This is the inner cover of a robot's left hand, the side that lies against what it holds (up to 0.5 kg). Twenty a year. Measure from the wrist flange downward and from the hand's middle plane.

A frame plate, 8 mm thick, lies on the middle plane. Between 52 and 84 mm down, its servo housing stands out to 12.5 mm on the palm side. Screws for 3.4 mm holes pass through frame and palm into the back cover: one 30 mm down, 14 mm toward the little finger; one 91 mm down, 20 mm toward the thumb.

The thumb pivots on an axis along the forearm, 26 mm to the thumb side. Its root, 42 mm down, sweeps a radius of 21.5 mm. The finger hubs, 14 mm across, turn on a shaft 108 mm down. Two shaft lugs, 12 mm wide, run up the hand's edges from 35.3 to 41.5 mm out, as far as 88 mm down.

A palm is all curves round a crowded mechanism, so I print it in PA12 powder and paint it. The wall is 2.5 mm. The surface stands 15 to 22 mm from the middle plane, which leaves about 0.6 mm over the servo housing at the tightest place, its upper corners.

Two 10 mm bosses stand on the frame plate, so the force of a grip goes through them into the frame and not through the edge of the shell. The screw heads sink into the palm, onto floors 3 mm thick, and cannot scratch what is held.

The thumb's root needs the largest cut: a round recess of 22 mm radius on the thumb side, open to the edge. Two notches with 0.5 mm of room clear the shaft lugs. The palm ends 99 mm down, 2 mm short of the finger hubs, and meets the back cover along a 0.3 mm seam.

CAD program (build123d, mm):

```python
"""Left palm."""

import math
from functools import cache
from types import SimpleNamespace
from build123d import *

WALL, SEAM = 2.5, 0.5  # printed shells
CLEARANCE = {2.2: 2.5, 2.5: 2.9, 2.9: 3.4, 3: 3.4, 4: 4.5, 5: 5.5, 6: 6.6}
COUNTERBORE = {2.2: 5, 2.9: 6.5, 3: 6.5, 4: 8, 5: 10}
PILOT = {2.2: 1.7, 2.9: 2.3}  # for thread-forming screws
BOSS_D, BOSS_FLOOR = 10, 3  # screw bosses of the shells
FAR = 400
CUT, KEEP = Mode.SUBTRACT, Mode.INTERSECT


def across(axis, at):
    """The sketch plane square to an axis. Its coordinates are (y, z) for X, (x, z) for Y and (x, y) for Z."""
    return {"X": Plane.YZ.offset(at), "Y": Plane.XZ.offset(-at), "Z": Plane.XY.offset(at)}[axis]


def seat(way, spot, at):
    """A place on that plane, with its z along way ("+X", "-Z", ...)."""
    axis, sign = way[1], 1 if way[0] == "+" else -1
    plane = across(axis, at)
    return Plane(plane.from_local_coords(tuple(spot)), plane.x_dir, [sign * (axis == a) for a in "XYZ"]).location


def oblong(u0, u1, v0, v1, radius=0):
    return [(u0, v0, radius), (u1, v0, radius), (u1, v1, radius), (u0, v1, radius)]


def joined(corners):
    """A face from corners (start, middle, end): arcs, with straight lines between them."""
    edges = []
    for (start, middle, end), (following, _, _) in zip(corners, corners[1:] + corners[:1]):
        if (end - start).length > 1e-5:
            edges.append(Edge.make_three_point_arc(start, middle, end))
        if (following - end).length > 1e-5:
            edges.append(Edge.make_line(end, following))
    return Face(Wire(edges))


def outline(points):
    """A face through corners (u, v) or (u, v, fillet radius)."""
    corners = []
    for before, here, after in zip([points[-1], *points], points, [*points[1:], points[0]]):
        p, radius = Vector(*here[:2]), here[2] if len(here) > 2 else 0
        if not radius:
            corners.append((p, p, p))
            continue
        a, b = (Vector(*before[:2]) - p).normalized(), (Vector(*after[:2]) - p).normalized()
        half = math.radians(a.get_angle(b)) / 2
        back = radius / math.tan(half)
        corners.append((p + a * back, p + (a + b).normalized() * (radius / math.sin(half) - radius), p + b * back))
    return joined(corners)


def lobes(circles):
    """A face wrapped anticlockwise round circles (u, v, radius); a negative radius is a hollow."""
    normals = []
    for a, b in zip(circles, [*circles[1:], circles[0]]):
        normals.append(math.atan2(b[1] - a[1], b[0] - a[0]) - math.acos((a[2] - b[2]) / math.dist(a[:2], b[:2])))
    corners = []
    for (u, v, r), first, last in zip(circles, [normals[-1], *normals], normals):
        sweep = (last - first) % math.tau if r > 0 else -((first - last) % math.tau)
        corners.append(tuple(Vector(u + r * math.cos(first + f * sweep), v + r * math.sin(first + f * sweep)) for f in (0, 0.5, 1)))
    return joined(corners)


def prism(axis, shape, start, end, mode=Mode.ADD):
    """Extrudes an outline along an axis."""
    with BuildSketch(across(axis, start)) as sketch:
        add(shape if isinstance(shape, Face) else outline(shape))
    return extrude(sketch.sketch, abs(end - start), dir=[math.copysign(axis == a, end - start) for a in "XYZ"], mode=mode)


def rounds(axis, spots, diameter, start, end, mode=Mode.ADD):
    """Extrudes circles along an axis."""
    with BuildSketch(across(axis, start)) as sketch:
        with Locations(*spots):
            Circle(diameter / 2)
    return extrude(sketch.sketch, abs(end - start), dir=[math.copysign(axis == a, end - start) for a in "XYZ"], mode=mode)


def turned(profile, mode=Mode.ADD, places=(Location(),)):
    """Revolves corners (r, z) or (r, z, chamfer) about the z of each place."""
    points = []
    for before, here, after in zip([profile[-1], *profile], profile, [*profile[1:], profile[0]]):
        p = Vector(*here[:2])
        points += [p + (Vector(*q[:2]) - p).normalized() * here[2] for q in (before, after)] if len(here) > 2 else [p]
    with BuildSketch(Plane.XZ) as sketch:
        Polygon(*points, align=None)
    solid = revolve(sketch.sketch, Axis.Z, mode=Mode.PRIVATE)
    add([place * solid for place in places], mode=mode)


def drilled(axis, spots, diameter, start, end):
    rounds(axis, spots, diameter, start, end, CUT)


def sunk(axis, spots, start, end, profile):
    """Stepped holes (r, depth) from the face at start toward end."""
    way = ("+" if end > start else "-") + axis
    turned([(0, profile[0][1]), *profile, (0, profile[-1][1])], CUT, [seat(way, spot, start) for spot in spots])


def counterbored(axis, spots, size, start, floor, end):
    head, r = COUNTERBORE[size] / 2, CLEARANCE[size] / 2
    sunk(axis, spots, start, end, [(head, 0), (head, abs(floor - start)), (r, abs(floor - start)), (r, abs(end - start))])


def row_at(rows, z):
    """The row at height z, on curves that pass through the given rows without overshoot."""
    rates = [[(v - u) / (b[0] - a[0]) for u, v in zip(a, b)] for a, b in zip(rows, rows[1:])]
    slopes = [rates[0], *([2 * p * q / (p + q) if p * q > 0 else 0 for p, q in zip(a, b)] for a, b in zip(rates, rates[1:])), rates[-1]]
    k = max([0, *(i for i in range(len(rows) - 1) if rows[i][0] <= z)])
    h = rows[k + 1][0] - rows[k][0]
    t = (z - rows[k][0]) / h
    return [(1 + 2 * t) * (1 - t) ** 2 * a + t * (1 - t) ** 2 * h * p + t * t * (3 - 2 * t) * b + t * t * (t - 1) * h * q
            for a, b, p, q in zip(rows[k], rows[k + 1], slopes[k], slopes[k + 1])]


def inset(rows, wall, shut=""):
    """The rows of the room behind a wall. It stops short of a shut "top" or "bottom" and runs past an open end."""
    inner = []
    for k, row in enumerate(rows):
        a, b = rows[max(k - 1, 0)], rows[min(k + 1, len(rows) - 1)]
        steep = [min(math.hypot(1, (b[i] - a[i]) / (b[0] - a[0])), 2.2) for i in range(5)]
        inner.append([row[0], *(row[i] + wall * steep[i] * (1 if i % 2 else -1) for i in range(1, 5)), row[5]])
    inner[0][0] += wall if "bottom" in shut else -0.4 * abs(wall)
    inner[-1][0] -= wall if "top" in shut else -0.4 * abs(wall)
    return inner


def rim(row, turn):
    """The point of a row's outline at an angle from its back."""
    z, x0, x1, y0, y1, fullness = row
    u, v = -math.sin(turn), math.cos(turn)
    size = (abs(u) ** fullness + abs(v) ** fullness) ** (1 / fullness)
    return Vector((x0 + x1) / 2 + (x1 - x0) / 2 * u / size, (y0 + y1) / 2 + (y1 - y0) / 2 * v / size, z)


def heights(rows, count):
    """Heights at even steps along the body's side."""
    fine = [row_at(rows, rows[0][0] + (rows[-1][0] - rows[0][0]) * k / 600) for k in range(601)]
    run = [0]
    for a, b in zip(fine, fine[1:]):
        run.append(run[-1] + math.hypot(b[0] - a[0], max(abs(v - u) for u, v in zip(a[1:5], b[1:5]))))
    return [fine[min(range(601), key=lambda i: abs(run[i] - run[-1] * k / (count - 1)))][0] for k in range(count)]


@cache
def sculpt(rows, wall=0, shut="", relief=None, sections=18, points=28, creased=False):
    """A smooth solid lofted along z through rows (z, x0, x1, y0, y1, fullness); fullness 2 is an ellipse.
    relief raises the surface; a creased one has a fold at each of its points."""
    rows, wires = inset(rows, wall, shut), []
    for z in heights(rows, sections):
        row, turns = row_at(rows, z), [math.tau * k / points for k in range(points)]
        ring = [rim(row, t) + Vector(-math.sin(t), math.cos(t)) * (relief(t, z) if relief else 0) for t in turns]
        wires.append(Wire.make_polygon(ring) if creased else Wire([Edge.make_spline(ring, periodic=True, parameters=list(range(points + 1)))]))
    return Solid.make_loft(wires)


def centred(*rows):
    """Rows from (z, half width, front, back, fullness)."""
    return tuple((z, -half, half, front, back, fullness) for z, half, front, back, fullness in rows)


ARM_PILOT = 9
PALM_ROWS = centred((-99, 15, -41, 41, 3.6), (-72, 17, -42, 42, 3.4), (-45, 18, -37, 37, 3), (-20, 19, -26, 26, 2.4), (-0.5, 22, -23, 23, 2.2))
KNUCKLE_Z = -108
HAND_T = 8
KNUCKLE_D = 6
KNUCKLE_LUG, LUG_ROOT_Z = (35.3, 41.5), -94  # the lugs run up the edges of the palm: 7 MPa when the arm pushes the fingers sideways
THUMB_AT, PALM_SCREWS, SERVO_PADS = (-26, -42), [(14, -30), (-20, -91)], [(-20, -71), (21, -66)]
THUMB_ROOT = (-9, 4)
SERVO = SimpleNamespace(ends=(-16.7, 6.1), half=6.1, ears=(-21.5, 10.9), holes=[(-19.2, 0), (8.6, 0)], ear=2.5, down=15.9, up=6.8, collar=10.8, top=13.8, spline=4.8)


def arm_half(rows, shut, side, seam, screws, face, relief=None, blind=0):
    """The outer (side 1) or inner half of an arm's shell, with bosses down to x = face. blind: depth of the pilots for the other half's screws."""
    with BuildPart() as room:
        add(sculpt(rows, WALL, shut))
        rounds("X", screws, BOSS_D, face, side * FAR, CUT)
    with BuildPart() as shell:
        add(sculpt(rows, relief=relief, sections=44) if relief else sculpt(rows))
        add(room.part, mode=CUT)
        prism("Z", oblong(seam + side * 0.15, side * FAR, -FAR, FAR), -FAR, FAR, KEEP)
        if side * (face - seam) < 0:
            rounds("X", screws, BOSS_D, face, seam + side)
        if blind:
            drilled("X", screws, PILOT[2.9], face, face + blind)
        else:
            counterbored("X", screws, 3, side * FAR, face + side * BOSS_FLOOR, face)
    return shell.part


@cache
def hand_shell(side):
    y, z = THUMB_AT
    with BuildPart() as swing:  # room for the thumb's root
        turned([(0, 12), (22, 12), (22, -22), (12, THUMB_ROOT[0] - 1), (0, THUMB_ROOT[0] - 1)], places=[Pos(0, y, z)])
        prism("Z", oblong(-FAR, 10, -FAR, y + 10), -FAR, FAR, KEEP)
    with BuildPart() as pads:  # they shut the servos into the frame
        rounds("X", SERVO_PADS, BOSS_D, SERVO.half, FAR)
        add(sculpt(PALM_ROWS, WALL / 2), mode=KEEP)
    with BuildPart() as shell:
        add(arm_half(PALM_ROWS, "", side, -1, PALM_SCREWS, side * HAND_T / 2, blind=ARM_PILOT * (side > 0)))
        add(swing.part, mode=CUT)
        knuckle_lugs(SEAM, CUT)
        if side > 0:
            add(pads.part)
    return shell.part


def knuckle_lugs(room=0, mode=Mode.ADD):
    inner, outer = KNUCKLE_LUG
    for side in (1, -1):
        prism("Y", lobes([(0, z, KNUCKLE_D + room) for z in (KNUCKLE_Z, LUG_ROOT_Z)]), side * inner, side * (outer + 4 * room), mode)


result = hand_shell(-1)
```
